In a small robot's gearbox this gear turns the drive from the motor's axis to a parallel pair of axes, slowing it 3.25 times, and passes it on to the next wheel. Heights are from the motor's axis: the gear runs on a fixed 2 mm pin, on a face at −4.8 mm, under another gear whose foot is at 3.5 mm. The motor's acetal pinion, 8 teeth of module 0.6 with a profile shift of +0.3, points at the pin and covers radii from 6.25 to 11.25 mm; the driven acetal wheel, 36 teeth of module 0.5 with a profile shift of −0.3, lies 11.25 mm away from −1.6 to 0.6 mm, on a shaft that is 4.8 mm thick beside this gear. It carries up to 0.005 N·m, at up to 2,370 rpm, greased; 40,000 a year.

A crown of 26 teeth gives 26/8 = 3.25, and its teeth point up at the motor pinion. Above it a 9-tooth pinion of module 0.5 drives the 36-tooth wheel. Both are moulded as one piece in PA6, since both partners are acetal and unlike plastics run better together.

The web is 16.8 mm across. Beside the 4.8 mm shaft that leaves 11.25 − 8.4 − 2.41 = 0.44 mm, so the crown cannot grow much.

At the small pinion the force is 0.005/0.00225 = 2.2 N over 2.2 mm of face, roughly 7 MPa at the root with a form factor of 0.3. Its profile is shifted outward by 0.3 module, because nine plain teeth would be undercut.

A 3.5 mm sleeve rises to 3.4 mm and spaces the gear above with 0.1 mm of play. The gate sits in a dimple in the back of the web, clear of the face that runs on the case.

CAD program (CadQuery, mm):

```python
"""Crown gear."""

import math
import cadquery as cq

DRAFT = 0.6
GEAR_PIN_D = 2
MODULE = 0.5
BACKLASH = 0.08
TIP_RELIEF = 0.04
END_PLAY = 0.1
CROWN_TEETH, CROWN_BACK, CROWN_ROOT, CROWN_TIP = 26, -4.7, -3.35, -2.05
CROWN_FLANKS = [(7.3, 0.42, 0.27), (8.3, 0.76, 0.22)]  # radius, half thickness at root and tip
CROWN_PINION, CROWN_SLEEVE = (9, 0.3, CROWN_ROOT, 1.2), 3.5
CLUSTER_WHEEL = (27, 0, 3.5, 5.4)
DIMPLE_D, DIMPLE_H, GATE_D = 2.2, 0.4, 0.9  # a gear's gate lies sunk in its web, off the faces that run
CROWN_GATE = 4.5


def polar(r, angle):
    return r * math.cos(angle), r * math.sin(angle)


def ring(tooth, count, start=0):
    """Copies of a tooth, evenly spaced about the Z axis."""
    return cq.Workplane("XY").polarArray(0, start, 360, count).eachpoint(lambda loc: tooth.moved(loc))


def spur(teeth, shift, z0, z1, module=MODULE):
    """A 20 degree involute wheel. A tooth lies on +x."""
    alpha, pitch = math.radians(20), module * teeth / 2
    base, root = pitch * math.cos(alpha), pitch - module * (1.25 - shift)
    tip = pitch + module * (1 + shift) - (TIP_RELIEF if teeth < 10 else 0)  # the small pinions would come to a point
    involute = lambda a: math.tan(a) - a
    thickness = module * (math.pi / 2 + 2 * shift * math.tan(alpha)) - BACKLASH / 2
    half = lambda r: thickness / (2 * pitch) + involute(alpha) - involute(math.acos(base / max(r, base)))
    start = max(root, base)
    middle = 0.55 * start + 0.45 * tip
    tooth = (
        cq.Workplane("XY", origin=(0, 0, z0))
        .moveTo(*polar(root - 0.3, -half(start)))
        .lineTo(*polar(start, -half(start)))
        .threePointArc(polar(middle, -half(middle)), polar(tip, -half(tip)))
        .threePointArc((tip, 0), polar(tip, half(tip)))
        .threePointArc(polar(middle, half(middle)), polar(start, half(start)))
        .lineTo(*polar(root - 0.3, half(start)))
        .close()
        .extrude(z1 - z0)
    )
    wheel = cq.Workplane("XY", origin=(0, 0, z0)).circle(root).extrude(z1 - z0)
    return wheel.union(ring(tooth.val(), teeth))


top = CLUSTER_WHEEL[2] - END_PLAY
tooth = cq.Solid.makeLoft(
    [
        cq.Workplane("YZ", origin=(radius, 0, 0))
        .polyline([(-root, CROWN_ROOT), (root, CROWN_ROOT), (tip, CROWN_TIP), (-tip, CROWN_TIP)])
        .close()
        .val()
        for radius, root, tip in CROWN_FLANKS
    ]
)

# spaces the cluster gear
sleeve = (
    cq.Workplane("XY", origin=(0, 0, CROWN_PINION[3]))
    .circle(CROWN_SLEEVE / 2)
    .extrude(top - CROWN_PINION[3], taper=DRAFT)
)

gear = (
    cq.Workplane("XY", origin=(0, 0, CROWN_BACK))
    .circle(CROWN_FLANKS[1][0] + 0.1)
    .extrude(CROWN_ROOT - CROWN_BACK)
    .union(ring(tooth, CROWN_TEETH, 180 / CROWN_TEETH))
    .union(spur(*CROWN_PINION))
    .union(sleeve)
    .faces(">Z")
    .workplane()
    .hole(GEAR_PIN_D + 0.1)
)
gear = gear.faces("<Z").edges(cq.selectors.RadiusNthSelector(0)).chamfer(0.2)

# A recess in the gear's underside, with the stub of its pin gate
dimple = (
    cq.Workplane("XY", origin=(CROWN_GATE, 0, CROWN_BACK))
    .circle(DIMPLE_D / 2)
    .extrude(DIMPLE_H, taper=15)
)
gate = (
    cq.Workplane("XY", origin=(CROWN_GATE, 0, CROWN_BACK + 0.1))
    .circle(GATE_D / 2)
    .extrude(DIMPLE_H - 0.1)
)

result = gear.cut(dimple).union(gate)
```
